On a palletizing robot a three-cornered plate swings on the end of the lower arm and passes on the forces of two levelling links. This pin carries the plate. Datum: the arm's outer face, z = 0, outward positive.

- The arm's wall is 35 mm thick there. On its inner side is a recess of 73 mm, 10 deep, from z = -35 to -25, with six M6 threads on a 57 mm circle in its floor. The 25 mm of wall that are left have a 45 mm bore. The pin can only enter from inside.
- A seal for a 45 mm shaft runs from z = 6 to 13.
- Two 32008 taper bearings (bore 40, 19 wide) with a 12 mm spacer between them fill z = 17 to 67. A washer and an M10 countersunk screw clamp them from the outer end.
- The links pull with up to 5 kN, in a plane at z = -25.
- The pin must come out again for repair. 200 a year.

The load lies behind the bearings, so this pin bends. The first bearing's load centre is near z = 32, 57 mm from the links' plane: 5 kN x 57 mm = 285 N m, or 45 MPa in a 40 mm journal. Quenched and tempered 42CrMo4 leaves ample reserve for shocks.

I turn it from bar, with seat, seal land and journal in one holding, so that they share one axis. A 72 mm head, 10 thick, fills the recess and bears on its floor; six sunk M6 hold it. The 45 mm diameter runs on from the wall through the seal and ends at z = 17 as the shoulder for the first bearing. That edge is broken by only 0.3 mm, to keep its narrow land.

The journal stops at z = 66.5, half a millimetre short, so the washer clamps the bearings and not the pin. An M8 thread in the head takes a puller.

The model, in FreeCAD:

```python
"""Elbow pin."""

import math
import FreeCAD as App
import Part
from FreeCAD import Vector

FIT = 0.04
PRESS = 0.02
PIN_HEAD, PIN_HEAD_T, PIN_CIRCLE, PIN_GRIP, PIN_D = 72, 10, 57, 25, 45
BORE, WIDE, LAND, SPAN = 40, 19, PIN_D, 12  # 32008
SEAL_Z, SEAL_T, CAGE_ROOM = 6, 7, 4
RACE_Z = SEAL_Z + SEAL_T + CAGE_ROOM
SIX = range(0, 360, 60)
PITCH = {8: 1.25, 10: 1.5}
TAP_DRILL = {8: 6.8, 10: 8.5}
CLEARANCE = {6: 6.6}
COUNTERBORE = {6: 11}
UP, DOWN = Vector(0, 0, 1), Vector(0, 0, -1)


def ring(z, circle, angles):
    """Places on a bolt circle about Z."""
    r = circle / 2
    return [Vector(r * math.cos(math.radians(a)), r * math.sin(math.radians(a)), z) for a in angles]


def turned(profile):
    """A profile of (radius, z), turned about Z."""
    points = [Vector(r, 0, z) for r, z in profile]
    face = Part.Face(Part.makePolygon(points + points[:1]))
    return face.revolve(Vector(0, 0, 0), UP, 360)


def tapped(place, inward, m, depth):
    """The thread at its full diameter, and the tap drill that runs on under it."""
    return [
        Part.makeCylinder(m / 2, depth, place, inward),
        Part.makeCylinder(TAP_DRILL[m] / 2, depth + under_thread(m), place, inward),
    ]


def under_thread(m):
    return 3 * PITCH[m]


PIN_END = RACE_Z + 2 * WIDE + SPAN


def pin_profile(edge=0.3):
    """The shoulder under the first cone is only just broken, so that it keeps its land."""
    start, end = -PIN_GRIP - PIN_HEAD_T, PIN_END - 0.5
    head, land, seat = PIN_HEAD / 2, (LAND - FIT) / 2, (BORE + PRESS) / 2
    return [
        (0, start),
        (head - edge, start),
        (head, start + edge),
        (head, -PIN_GRIP - edge),
        (head - edge, -PIN_GRIP),
        (land, -PIN_GRIP),
        (land, RACE_Z - edge),
        (land - edge, RACE_Z),
        (seat, RACE_Z),
        (seat, end - edge),
        (seat - edge, end),
        (0, end),
    ]


PIN_HEADS = ring(-PIN_GRIP - 3.5, PIN_CIRCLE, SIX)

# head screws
cuts = [Part.makeCylinder(COUNTERBORE[6] / 2, 6.5 + 0.5, place, DOWN) for place in PIN_HEADS]
cuts += [Part.makeCylinder(CLEARANCE[6] / 2, 3.5 + 1, place, UP) for place in PIN_HEADS]
# puller thread
cuts += tapped(Vector(0, 0, -PIN_GRIP - PIN_HEAD_T), UP, 8, 12)
# end screw
cuts += tapped(Vector(0, 0, PIN_END - 0.5), DOWN, 10, 22)

piece = turned(pin_profile()).cut(cuts)

result = piece.removeSplitter()
Part.show(result)
```
